Please design the rear web of a detachable drone wing, the one that carries the control surface's hinges. We build 300 a year, the same for left and right.

It runs between two ribs, each 3 mm thick, whose middle planes are 465 mm apart along the web. The web is swept, so it meets them 26 degrees off square. The inner rib is the datum.

The space between the wing's skins is about 24 mm deep at the datum and 19 at the far rib. Both skins are bonded to your part.

Three hinge brackets, each 3 mm thick, stand square to the web on its rear face at 67, 254 and 442 mm. Each fills the space between the skins behind the web, and ends in a tongue 8 mm high that has to be held. The middles of the tongues lie 10.2, 9.4 and 8.7 mm above the lower skin. Any bracket may load the web with 30 N, up, down, forward or aft, which acts at the hinge pin, 16 mm behind the web's rear face. The structure sees -10 to 45 °C and must be light.

The loads are small and the piece is long, flat and tapered, so I cut it by laser from 1.5 mm plywood. The upper and lower edges follow the skins with a thin bond line, and the skins do the work that flanges would otherwise do.

The brackets' tongues pass through slots 3.2 x 8.2 mm. These set the position and height of all three hinges from one cut piece, so no separate drilling can put them out of line. The wood carries the bracket's direct load at the slot's edges and the glue holds the tongue in. A load up or down also tips the bracket, with 30 N x 16 mm = 480 N mm. Its shoulder then bears on the web's rear face close to one skin, at least 8.6 mm from the tongue's middle, and the tongue is pulled with up to 56 N. On its 33 mm² of glue that is 1.7 MPa, which epoxy on birch bears.

At each end a tenon 10 mm high goes into the rib. It is 3.3 mm long, as much as the 3 mm rib measures at the sweep angle, and the shoulders stop short so that their square edges clear the slanting rib faces. The tenon therefore ends 0.1 to 0.8 mm inside the rib's far face, and nothing stands proud there.

I leave the web without lightening holes. It is at most 24 mm deep, and the slots already take a third or more of that.

CAD program (CadQuery, mm):

```python
"""Rear spar. X runs outboard along the web; its zero lies 69.4 mm outboard of the datum, the inner rib's middle plane. Y is the height above the ground, and Z the thickness."""

import math
import cadquery as cq

UPPER, LOWER = 1, -1
TAPE_W, TAPE_T = 25, 0.1  # glass tape that laps both halves inside the leading edge; the trailing edge closes on a bead of filled epoxy 8 wide
GLUE = 0.1  # bond line
SEAM = 0.2  # a skin stops this far short of its joint face
ROOT_Y, TIP_Y = 430, 980  # outer wing joint and fin joint
CHORD_Z = 234  # height of the leading edge
BODY_SIDE = [(136, 208, 208), (141, 217, 199), (152, 226, 191), (190, 252, 171), (244, 279, 154), (297, 296, 143), (351, 308.5, 137),
             (404, 316.5, 134.5), (511, 323, 134), (618, 319, 134.5), (779, 304, 136), (993, 275.5, 139.5), (1207, 245, 143.5),
             (1287, 234.5, 149), (1341, 227.5, 154.5), (1380, 215, 167), (1400, 191, 191)]
SECTIONS = [
    (0, 136, 208, 1400, 191, 1, 0, 0),
    (20, 151, 209.5, 1385, 191, 0.985, 0.4, 0.25),
    (40, 186, 214.5, 1325, 191.7, 0.935, 2, 1.3),
    (65, 244, 222.5, 1231, 194, 0.81, 6, 3.8),
    (95, 317, 229, 1148, 197, 0.52, 16, 10),
    (125, 383, 232.5, 1098, 199, 0.18, 28, 17.5),
    (155, 434, 233.8, 1068, 199.8, 0.03, 33.5, 21),
    (195, 482, CHORD_Z, 1048, 200, 0, 34.5, 21.6),
    (250, 530, CHORD_Z, 1043, 200, 0, 33, 20.8),
    (320, 581, CHORD_Z, 1056, 201, 0, 30.3, 19.2),
    (380, 621, CHORD_Z, 1077, 202.7, 0, 28.5, 18.1),
    (ROOT_Y, 654, CHORD_Z, 1098, 204.5, 0, 27.5, 17.5)]
TIP_SECTION = (TIP_Y, 1020, CHORD_Z, 1336, 226, 0, 19.5, 12.5)
PLY, JOINT_PLY, SLOT_PLAY = 1.5, 3, 0.2
INNER_RIB_Y = 561
HINGE_SHARE = 0.76
TENON_H = 10
ELEVON_Y = (616, 948)
ELEVON_GAP = 1
HINGE_LUG_AT = 185
REAR_SPAR_AHEAD = 16


def curve(xs, ys):
    """The batten through these points, as a function."""
    h = [b - a for a, b in zip(xs, xs[1:])]
    carry, bend = [0.0], [0.0]
    for i in range(1, len(h)):
        pivot = 2 * (h[i - 1] + h[i]) - h[i - 1] * carry[-1]
        carry.append(h[i] / pivot)
        bend.append((6 * ((ys[i + 1] - ys[i]) / h[i] - (ys[i] - ys[i - 1]) / h[i - 1]) - h[i - 1] * bend[-1]) / pivot)
    bend.append(0.0)
    for i in range(len(h) - 1, 0, -1):
        bend[i] -= carry[i] * bend[i + 1]

    def value(x):
        i = min(max(sum(knot <= x for knot in xs) - 1, 0), len(h) - 1)
        a, b = (xs[i + 1] - x) / h[i], (x - xs[i]) / h[i]
        return a * ys[i] + b * ys[i + 1] + ((a ** 3 - a) * bend[i] + (b ** 3 - b) * bend[i + 1]) * h[i] ** 2 / 6
    return value


def share(t):
    """Share of the chord at step t (0 to 1); the steps crowd at both edges."""
    return (1 - math.cos(math.pi * t)) / 2


def step_at(s):
    return math.acos(1 - 2 * min(max(s, 0), 1)) / math.pi


def aerofoil(t):
    """NACA four-digit depth, 1 at its deepest."""
    s = share(t)
    return 2.969 * math.sin(math.pi * t / 2) - 1.26 * s - 3.516 * s ** 2 + 2.843 * s ** 3 - 1.036 * s ** 4


def body_depth(column):
    (x0, z0, _), (x1, z1, _) = BODY_SIDE[0], BODY_SIDE[-1]
    shares = [(row[0] - x0) / (x1 - x0) for row in BODY_SIDE]
    return curve([step_at(s) for s in shares], [abs(row[column] - z0 - s * (z1 - z0)) for row, s in zip(BODY_SIDE, shares)])


def columns(rows):
    return [curve([row[0] for row in rows], [row[k] for row in rows]) for k in range(1, len(rows[0]))]


BODY_DEPTH = {UPPER: body_depth(1), LOWER: body_depth(2)}
ALONG_SPAN = columns([(-row[0], *row[1:]) for row in SECTIONS[:0:-1]] + SECTIONS)


def section(y):
    if abs(y) <= ROOT_Y:
        return [column(abs(y)) for column in ALONG_SPAN]
    return [a + (b - a) * (abs(y) - ROOT_Y) / (TIP_Y - ROOT_Y) for a, b in zip(SECTIONS[-1][1:], TIP_SECTION[1:])]


def airframe(t, y, side):
    """A point on the inside of the body's or the wing's skin."""
    x0, z0, x1, z1, body, above, below = section(y)
    depth = body * BODY_DEPTH[side](t) + (above if side == UPPER else below) * aerofoil(t)
    return x0 + share(t) * (x1 - x0), y, z0 + share(t) * (z1 - z0) + side * depth


def height(x, y, side, out=0.0):
    """Z of the skin over a point of the plan."""
    def z(x, y):
        x0, _, x1 = section(y)[:3]
        return airframe(step_at((x - x0) / (x1 - x0)), y, side)[2]
    if not out:
        return z(x, y)
    return z(x, y) + side * out * math.hypot(1, (z(x + 0.05, y) - z(x - 0.05, y)) * 10, (z(x, y + 0.05) - z(x, y - 0.05)) * 10)


def swept(y, edge=0):
    """How many times longer than the span the leading edge (0) or the trailing edge (2) is at y."""
    way = 0.5 if abs(y) > ROOT_Y else -0.5
    return math.hypot(1, (section(abs(y) + way)[edge] - section(abs(y))[edge]) / way)


def bond(x, y):
    """The gap between a web and the skin: the bond line, and at the leading edge the seam tape too."""
    behind = (x - section(y)[0]) / swept(y)
    return GLUE + TAPE_T * min(max(2.5 - 3 * behind / TAPE_W, 0), 1)


def on_chord(y, s):
    """The point midway between the skins at share s of the chord."""
    return (cq.Vector(airframe(step_at(s), y, UPPER)) + cq.Vector(airframe(step_at(s), y, LOWER))) * 0.5


def level(origin, toward):
    """A level frame whose Y points from origin to toward."""
    way = cq.Vector(toward.x - origin.x, toward.y - origin.y, 0).normalized()
    return cq.Plane(origin=(origin.x, origin.y, 0), xDir=(way.y, -way.x, 0), normal=(0, 0, 1))


HINGE_ENDS = [on_chord(y, HINGE_SHARE) for y in ELEVON_Y]
ELEVON_BAY_L = round((HINGE_ENDS[1] - HINGE_ENDS[0]).Length)
HINGE_PLAN = level(*HINGE_ENDS)
HINGE = cq.Plane(origin=HINGE_ENDS[0], xDir=HINGE_PLAN.xDir, normal=HINGE_PLAN.xDir.cross(HINGE_ENDS[1] - HINGE_ENDS[0]))
REAR_SPAR_PLAN = cq.Plane(origin=HINGE_PLAN.toWorldCoords((-REAR_SPAR_AHEAD - PLY / 2, 0, 0)), xDir=HINGE_PLAN.xDir, normal=HINGE_PLAN.zDir)


def run_to(plan, y):
    """How far along a spar it passes y."""
    return (y - plan.origin.y) / plan.yDir.y


def crossing(plan, y):
    """The x at which a spar passes y."""
    return plan.toWorldCoords((0, run_to(plan, y), 0)).x


def fitted(places):
    """Top and bottom edge of a web whose two faces lie over the plan points places(u)."""
    return (lambda u: min(height(x, y, UPPER, -bond(x, y)) for x, y in places(u)),
            lambda u: max(height(x, y, LOWER, -bond(x, y)) for x, y in places(u)))


def web(edges, start, end, least=6, count=28):
    """The outline between two edges, as far as it is least deep."""
    top, bottom = edges
    while top(start) - bottom(start) < least:
        start += 1
    while top(end) - bottom(end) < least:
        end -= 1
    stations = [start + (end - start) * (0.7 * share(k / count) + 0.3 * k / count) for k in range(count + 1)]
    upper = [(u, top(u)) for u in stations]
    lower = [(u, bottom(u)) for u in reversed(stations)]
    return (cq.Workplane("XY")
            .moveTo(*upper[0]).spline(upper[1:], includeCurrent=True)
            .lineTo(*lower[0]).spline(lower[1:], includeCurrent=True)
            .close())


def spar_edges(plan):
    return fitted(lambda run: [plan.toWorldCoords((k * PLY / 2, run, 0)).toTuple()[:2] for k in (-1, 1)])


def lap_height(x, y):
    """Height midway between the skins, to the nearest millimetre; the tenons are centred on it."""
    return round((height(x, y, UPPER) + height(x, y, LOWER)) / 2)


TIP_RIB_Y = TIP_Y - JOINT_PLY / 2
HINGE_TENON = 8
HINGE_RIBS_AT = (-ELEVON_GAP - SEAM - JOINT_PLY / 2, HINGE_LUG_AT, ELEVON_BAY_L + ELEVON_GAP + SEAM + JOINT_PLY / 2)
plan = REAR_SPAR_PLAN
ends = (INNER_RIB_Y, TIP_RIB_Y)
slots = HINGE_RIBS_AT

skew = PLY / 2 * plan.yDir.x / plan.yDir.y + GLUE
tenon = JOINT_PLY / plan.yDir.y

plate = web(spar_edges(plan), run_to(plan, ends[0] + JOINT_PLY / 2) + skew, run_to(plan, ends[1] - JOINT_PLY / 2) - skew, count=6).extrude(PLY)

for y, way in zip(ends, (1, -1)):
    plate = plate.union(
        cq.Workplane("XY")
        .center(run_to(plan, y) + way * 2 * skew, lap_height(crossing(plan, y), y))
        .rect(tenon + 2 * skew, TENON_H)
        .extrude(PLY))

for run in slots:
    at = plan.toLocalCoords(HINGE.toWorldCoords((-REAR_SPAR_AHEAD, run, 0)))
    plate = plate.cut(
        cq.Workplane("XY")
        .rect(JOINT_PLY + SLOT_PLAY, HINGE_TENON + SLOT_PLAY)
        .extrude(PLY)
        .rotate((0, 0, 0), (0, 0, 1), math.degrees(math.asin(HINGE.yDir.z)))
        .translate((at.y, at.z, 0)))

result = plate
```
